We need a stiffener under the deck of a robot's steel platform. The deck is 15 mm plate. Take its underside as datum: two parallel side walls, 8 mm thick, are welded to it and hang 148 mm down, with their inner faces 1,078 mm apart. A row of slots, each 85 mm long and 8 mm high, runs through each wall 8 to 16 mm below the datum; one of them lies across each end of the front foot's stiffener. The floor lies 168 mm below the datum and can be uneven, so stay within 160 mm.

The robot's front foot presses on the deck midway between the walls, with up to 30 kN spread over 250 mm of the span. The load reverses as the arm swings round. The stiffener must pass it into both walls. A second stiffener lies under the two rear feet, each 256 mm from the middle and loaded with up to the same 30 kN in its turn. Deck and walls are mild steel, and the platform is painted as one. 2,000 a year.

The load has to cross a 1,078 mm span, so I want depth under the deck more than thickness. A plain plate on edge, 1,078 × 148 × 8 mm, does it. It is laser-cut from S235, which welds to the deck and walls without special care.

The front foot is the worse case: midspan bending is 30 kN / 4 × (1,078 − 125) mm = 7.1 kN m. The plate alone would see about 245 MPa, which is past yield. Welded to the deck, with some 300 mm of it as upper flange, it sees about 117 MPa at the lower edge.

The 148 mm height ends flush with the walls, so each end can be welded over the wall's full depth, except at the front stiffener's slots, and nothing hangs lower towards the floor. At a slot the welds stop short of its edges. With 120 mm of fillet below it on both sides of the plate, 4 mm in the throat, the end's 15 kN makes only 16 MPa. The plate has no holes or bends.

CAD program (build123d, mm):

```python
"""Deck rib, drawn lying flat about its middle: x runs along the span, y up. The deck's underside, the brief's datum, is at y = 74."""

from collections import namedtuple
from build123d import *

def corners(width, height, centre=(0, 0)):
    return [(centre[0] + i * width / 2, centre[1] + j * height / 2) for i, j in ((-1, -1), (1, -1), (1, 1), (-1, 1))]


ONE = [(0, 0)]
Metric = namedtuple("Metric", "pitch clear sink head key")
M = {3: Metric(0.5, 3.4, 6.5, 5.5, 2.5), 4: Metric(0.7, 4.5, 8, 7, 3), 5: Metric(0.8, 5.5, 10, 8.5, 4), 6: Metric(1, 6.6, 11, 10, 5),
     8: Metric(1.25, 9, 14, 13, 6), 10: Metric(1.5, 11, 18, 16, 8), 12: Metric(1.75, 13.5, 20, 18, 10), 16: Metric(2, 17.5, 26, 24, 14),
     20: Metric(2.5, 22, 44, 30, 17), 18: Metric(1.5, 19, 24, 23, 8), 25: Metric(1.5, 26, 36, 30, 0)}
DECK_HALF = 555
DECK_Z = 183
DECK_T = 15
WALL_T, WALL_IN, WALL_Z = 8, 8, 20
LOW = (Align.CENTER, Align.CENTER, Align.MIN)
CUT = Mode.SUBTRACT


def outline(points, radius=0, plane=Plane.XY):
    if sum(a[0] * b[1] - a[1] * b[0] for a, b in zip(points, points[1:] + points[:1])) < 0:
        points = points[::-1]
    with BuildSketch(plane) as sketch:
        Polygon(*points, align=None)
        if radius:
            fillet(sketch.vertices(), radius)
    return sketch.sketch


def rod(d, z0, z1, at=Pos(), mode=Mode.ADD, spots=ONE):
    with Locations(*[at * Pos(x, y, min(z0, z1)) for x, y in spots]):
        Cylinder(d / 2, abs(z1 - z0), align=LOW, mode=mode)


def drill(patterns):
    """Cuts hole patterns; a tapped hole is drilled two pitches deeper than its thread."""
    cutters = []
    for h in patterns:
        with BuildPart(mode=Mode.PRIVATE) as cutter:
            rod(h.d, 0, h.depth if h.kind == "sink" else -h.depth)
            if h.kind == "tap":
                rod(core_d(h.d), 0, -h.depth - 2 * M[h.d].pitch)
        cutters += [h.face * Pos(*spot) * cutter.part for spot in h.spots]
    if cutters:
        add(cutters, mode=CUT, clean=False)


def core_d(screw):
    return {8: 6.8, 12: 10.2}.get(screw, screw - M[screw].pitch)


WALL_HEIGHT = DECK_Z - DECK_T - WALL_Z
DECK_RIB = 2 * (DECK_HALF - WALL_IN - WALL_T)
points = corners(DECK_RIB, WALL_HEIGHT)
t = WALL_T
radius = 0
holes = ()

with BuildPart() as part:
    extrude(outline(points, radius), t)
    drill(holes)

result = part.part
```
